Children set this toy robot's left arm, bent at the elbow and ending in a fixed open claw, to any angle by turning it against up to 80 N mm of shoulder friction. It is cemented on an ABS spigot that starts flush with the body's side and runs 7 mm outward, tapering from 6.94 to 6.82 mm; the floor is 134 mm below that axis, and the gift box leaves 22 mm of width beside the body. The right arm will be its mirror image, and there a 6 mm key stem must pass 13.5 mm behind and 30.5 mm below the axis while the arm hangs, with wings that sweep from 13.5 mm off the body outward; 200,000 left arms a year.

A child grips the claw and twists, so the arm is ABS, which is tougher than polystyrene and takes cement well. It is a hollow shell with a 1.3 mm wall, open toward the body, where the opening shows least: it is seen only from the far side, where the arm reaches past the body. Everything drafts one way, including the claw's gap, so no slides are needed.

The key decides the width. The arm is 19 mm wide, and its elbow bands bring it to 20.4. That leaves 13.5 − 3 − 10.2 = 0.3 mm beside the key stem. The bands reach 12.7 mm off the body, inside the turning wings.

A 10.5 mm socket with a 7 mm bore takes the spigot. It stands 1.5 mm proud of the open rim, so only the socket touches the body and the rim runs clear. Three 0.9 mm webs fan out from it, 45° apart, and carry the twist into the upper arm.

The part in CadQuery (millimetres):

```python
"""Left arm, hanging. z = 0 is its open rim, 1.5 mm off the body's side, and z points outward; the shoulder axis is x = y = 0, with x toward the robot's back and y upward."""

import cadquery as cq
from math import cos, radians, sin, tan

LIMB_WALL = 1.3
DRAFT = 1
RIB_DRAFT = 0.5
SOFTEN = 0.6  # radius on the edges of the outer face and the drums
TORSO_W = 71
ARM_X, ARM_T, ARM_W = 37, 10.5, 19
UPPER_ARM, FOREARM, ELBOW, ELBOW_BLEND = 37.5, 37, 46, 6
SHOULDER_D, SHOULDER_CAP_D, SHOULDER_CAP_H = 29, 21, 3
CLAW_D, JAW_W, JAW_DEPTH, JAW_TURN, JAW_TIP = 29, 14, 3, 80, 11.5
BAND_W, BAND_H = 4.5, 0.7
SOCKET_D, SOCKET_BORE = 10.5, 7
WEB_T, WEB_L, WEB_SPREAD = 0.9, 32, 45  # from the socket down the upper arm


def slope(depth, draft=DRAFT):
    """What a drafted face moves in over that depth."""
    return depth * tan(radians(draft))


def polar(radius, angle, centre=(0, 0)):
    return centre[0] + radius * cos(radians(angle)), centre[1] + radius * sin(radians(angle))


def plane_at(at, way):
    """The rim's plane with its origin at a point and its x axis turned to an angle."""
    return cq.Plane(origin=(*at, 0), xDir=(*polar(1, way), 0), normal=(0, 0, 1))


def post(d, z0, z1, draft=RIB_DRAFT):
    """A round post or core pin: d across at z0, widening toward z1."""
    radii = (d / 2, d / 2 + slope(abs(z1 - z0), draft))
    low, high = radii if z1 > z0 else radii[::-1]
    return cq.Workplane(obj=cq.Solid.makeCone(low, high, abs(z1 - z0), cq.Vector(0, 0, min(z0, z1))))


def blade(w, h, z0, z1, draft=RIB_DRAFT):
    """A rib or core blade: w x h at z0, widening toward z1."""
    grow = 2 * slope(abs(z1 - z0), draft)
    return (
        cq.Workplane("XY", origin=(0, 0, z0))
        .rect(w, h)
        .workplane(offset=z1 - z0)
        .rect(w + grow, h + grow)
        .loft(ruled=True)
    )


ELBOW_AT = (0, -UPPER_ARM)
FOREARM_WAY = -90 - ELBOW
CLAW_AT = polar(FOREARM, FOREARM_WAY, ELBOW_AT)


def limb_outline(half, start, end):
    """The bent strip from start before the elbow to end after it."""
    mitre = half * tan(radians(ELBOW / 2))
    tip = polar(end, FOREARM_WAY, ELBOW_AT)
    corners = [
        (half, start - UPPER_ARM),
        (-half, start - UPPER_ARM),
        (-half, mitre - UPPER_ARM),
        polar(half, FOREARM_WAY - 90, tip),
        polar(half, FOREARM_WAY + 90, tip),
        (half, -mitre - UPPER_ARM),
    ]
    return (
        cq.Sketch()
        .polygon([*corners, corners[0]])
        .reset()
        .vertices(cq.selectors.NearestToPointSelector((*corners[-1], 0)))
        .fillet(half)
        .reset()
        .vertices(cq.selectors.NearestToPointSelector((*corners[2], 0)))
        .fillet(ELBOW_BLEND + ARM_W / 2 - half)
        .reset()
    )


def jaw(grow):
    """The spanner's gap, drafted the other way; grow makes it the outside of the wall round it."""
    half, depth, tip = JAW_W / 2 + grow, JAW_DEPTH + grow, JAW_TIP - grow
    knee = half - (JAW_W / 4 + 0.4 * grow)
    side = [(-depth, knee), (-depth + 0.6 * (half - knee) + 1, half), (tip, half), (tip, CLAW_D), (CLAW_D, CLAW_D)]
    gap = cq.Workplane(plane_at(CLAW_AT, FOREARM_WAY - JAW_TURN))
    for z in (0, 2 * ARM_T):
        s = slope(z)
        points = [(x - s, -y - s) for x, y in side] + [(x - s, y + s) for x, y in side[::-1]]
        gap = gap.workplane(offset=z).polyline(points).close()
    return gap.loft(ruled=True)


def arm_body(inset=0):
    """The left arm's skin; inset by a wall, the room inside it."""
    height = ARM_T - inset
    body = (
        cq.Workplane("XY")
        .placeSketch(limb_outline(ARM_W / 2 - inset, UPPER_ARM, FOREARM))
        .extrude(height, taper=DRAFT)
        .union(post(SHOULDER_D - 2 * inset - 2 * slope(height), height, 0, DRAFT))
    )
    if not inset:
        body = body.edges(">Z").fillet(SOFTEN)
        lift = (ARM_W / 2) * tan(radians(ELBOW / 2))
        for way, start in ((-90, -lift - BAND_W / 4), (FOREARM_WAY, lift - BAND_W / 2)):
            band = (
                cq.Workplane(plane_at(polar(start, way, ELBOW_AT), way))
                .rect(BAND_W, ARM_W + 2 * BAND_H)
                .extrude(height + BAND_H, taper=DRAFT)
            )
            body = body.union(band)
    for at, d, top, foot in (
        (CLAW_AT, CLAW_D, height + BAND_H, 0),
        ((0, 0), SHOULDER_CAP_D, height + SHOULDER_CAP_H, height - 1),
    ):
        drum = post(d - 2 * inset - 2 * slope(top - foot), top, foot, DRAFT).edges(">Z").fillet(SOFTEN)
        body = body.union(drum.translate((*at, 0)))
    return body.cut(jaw(inset))


SOCKET_PROUD = ARM_X - TORSO_W / 2


def arm_webs():
    top = ARM_T + SHOULDER_CAP_H
    web = blade(WEB_L, WEB_T, 0, top).translate((WEB_L / 2, 0, 0))
    webs = cq.Workplane("XY")
    for way in (-90 - WEB_SPREAD, -90, -90 + WEB_SPREAD):
        webs = webs.union(web.rotate((0, 0, 0), (0, 0, 1), way))
    profile = (
        cq.Workplane("YZ")
        .polyline([(0, 0), (-SHOULDER_D / 2, 0), (-WEB_L, ARM_T - LIMB_WALL), (-WEB_L, top), (0, top)])
        .close()
        .extrude(WEB_L, both=True)
    )
    return webs.intersect(profile).intersect(arm_body(LIMB_WALL / 2))


roof = ARM_T + SHOULDER_CAP_H - LIMB_WALL
result = (
    arm_body()
    .cut(arm_body(LIMB_WALL))
    .union(post(SOCKET_D, -SOCKET_PROUD, roof + LIMB_WALL / 2))
    .union(arm_webs())
    .cut(post(SOCKET_BORE - 2 * slope(roof + SOCKET_PROUD, RIB_DRAFT), roof, -SOCKET_PROUD))
)
```
